A sweeper's cylindrical broom throws litter up and back into a hopper. Some of it falls down behind the broom. Something must turn it back into the bristles.

- It hangs on the front of an upright steel wall behind the broom, from a row of three M5 screws: one in the middle and one 270 mm to each side. The row is 74 mm above the road.
- A clamping strip 22 mm high, centred on the screws, presses it to the wall.
- The broom is 280 mm in diameter and 580 long. Its axis lies 150 mm ahead of the wall and 67 mm above the screws.
- Side walls stand 612 mm apart.
- Stones hit it at 7 m/s, and it may touch raised paving.
- Wet grit, all year.
- Quantity: 200 a year.

Stones and raised paving call for something that gives way and springs back, so it is natural rubber, 4 mm thick.

The upper part lies flat under the clamping strip. Below it the flap curls forward through 45° on a 32 mm radius and ends in a straight lip. Litter that slides down the wall is led toward the broom. The lip ends 21 mm above the road and about 28 mm from the bristles, so it neither drags nor wears against them.

The section is the same along the whole length, so it can be extruded with its curl, cut to 598 mm and holed in a jig. A year's need is only 120 m of profile. Cut from flat sheet, it would hang straight and lead nothing forward. The length leaves 7 mm to each side wall, and the three holes are 5.5 mm.

CAD program (build123d, mm):

```python
"""Return flap. Turns what falls behind the broom back into its bristles.

The origin is at the middle screw, on the wall's face. On the machine x runs along the flap, y up and z forward to the broom; UP and BEHIND only name the axes z and x.
"""

import math
from build123d import *

SIDES = (-1, 1)  # the two faces of the rubber
CLEAR = {3: 3.4, 4: 4.5, 5: 5.5, 6: 6.6, 8: 9, 10: 11}  # ISO 273 medium
RAIL = (40, 60, 3)
RAIL_Y = 330
INSIDE_Y = RAIL_Y - RAIL[0] / 2
SHIM = 1
TUNNEL_Y = INSIDE_Y - SHIM
CROSS_FLAP_Y = (-270, 0, 270)
STRIP_W = 22
UP = (0, 0, 1)
BEHIND = (1, 0, 0)
BASE = (Align.CENTER, Align.CENTER, Align.MIN)


def facing(origin, z, x=None):
    """A place whose z points a given way."""
    z = Vector(z).normalized()
    x = Vector(x or ((0, 1, 0) if abs(z.X) > 0.95 else (1, 0, 0)))
    return Location(Plane(origin, x - z * x.dot(z), z))


def endways(x):
    """Turns a section that is drawn in x and y into y and z; it is then extruded along x."""
    return facing((x, 0, 0), BEHIND)


def spot(place, *at):
    return (place * Pos(*at or (0, 0, 0))).position


def way_of(place, way=UP):
    return spot(place, *way) - place.position


def outline(points):
    """A closed sketch. A third number rounds that corner, or chamfers it if it is negative."""
    with BuildSketch() as sketch:
        with BuildLine():
            Polyline(*[p[:2] for p in points], close=True)
        make_face()
        for x, y, size in (p for p in points if len(p) > 2):
            corner = sketch.vertices().sort_by_distance((x, y, 0))[0]
            (fillet if size > 0 else chamfer)(corner, abs(size))
    return sketch.sketch


def beside(points, distance, closed=False):
    """The corners of a line that runs at a distance to the left of the given one."""
    points = [Vector(p[:2]) for p in points]
    normals = [Vector(0, 0, 1).cross(b - a).normalized() for a, b in zip(points, points[1:] + points[:closed])]
    pairs = zip(normals[-1:] + normals, normals) if closed else zip(normals[:1] + normals, normals + normals[-1:])
    return [tuple(p + (a + b) * (distance / (1 + a.dot(b))))[:2] for p, (a, b) in zip(points, pairs)]


def folded(path, t, r):
    """The section of sheet t thick, bent along a middle line with inside radius r, or a corner's own third number."""
    radii, points = [p[2] if len(p) > 2 else r for p in path[1:-1]], [Vector(p[:2]) for p in path]
    turns = [(b - a).cross(c - b).Z for a, b, c in zip(points, points[1:], points[2:])]
    faces = []
    for s in SIDES:
        line = beside(path, s * t / 2)
        faces.append([line[0], *((*p, r if turn * s > 0 else r + t) for p, turn, r in zip(line[1:-1], turns, radii)), line[-1]])
    return outline(faces[0] + faces[1][::-1])


def prism(sketch, z0, z1, mode=Mode.ADD, place=Location()):
    extrude(place * Pos(0, 0, z0) * sketch, z1 - z0, dir=way_of(place), mode=mode)


def placed(places):
    return [p if isinstance(p, Location) else Pos(*p) for p in places]


def rounds(d, z0, z1, places=((0, 0),), mode=Mode.ADD):
    with Locations(*[p * Pos(0, 0, z0) for p in placed(places)]):
        Cylinder(d / 2, z1 - z0, align=BASE, mode=mode)


def holes(d, places=((0, 0),), z0=-20, z1=20):
    rounds(d, z0, z1, places, Mode.SUBTRACT)


def curl(hang, radius, angle, tail):
    """The middle line of the flap's section, counted from its row of screws; its hem curls toward z."""
    corner = Vector(-hang - (radius + 2) * math.tan(math.radians(angle / 2)), 2)
    hem = corner + Vector(corner.X + hang - tail, 0).rotate(Axis.Z, -angle)
    return [(STRIP_W / 2, 2), (corner.X, corner.Y, radius), (hem.X, hem.Y)]


RETURN_LINE = curl(STRIP_W / 2 + 1, 32, 45, 22)
line = RETURN_LINE

with BuildPart() as part:
    prism(folded(line, 4, line[1][2]), 10 - TUNNEL_Y, TUNNEL_Y - 10, place=endways(0))
    holes(CLEAR[5], [(y, 0) for y in CROSS_FLAP_Y])

result = part.part
```
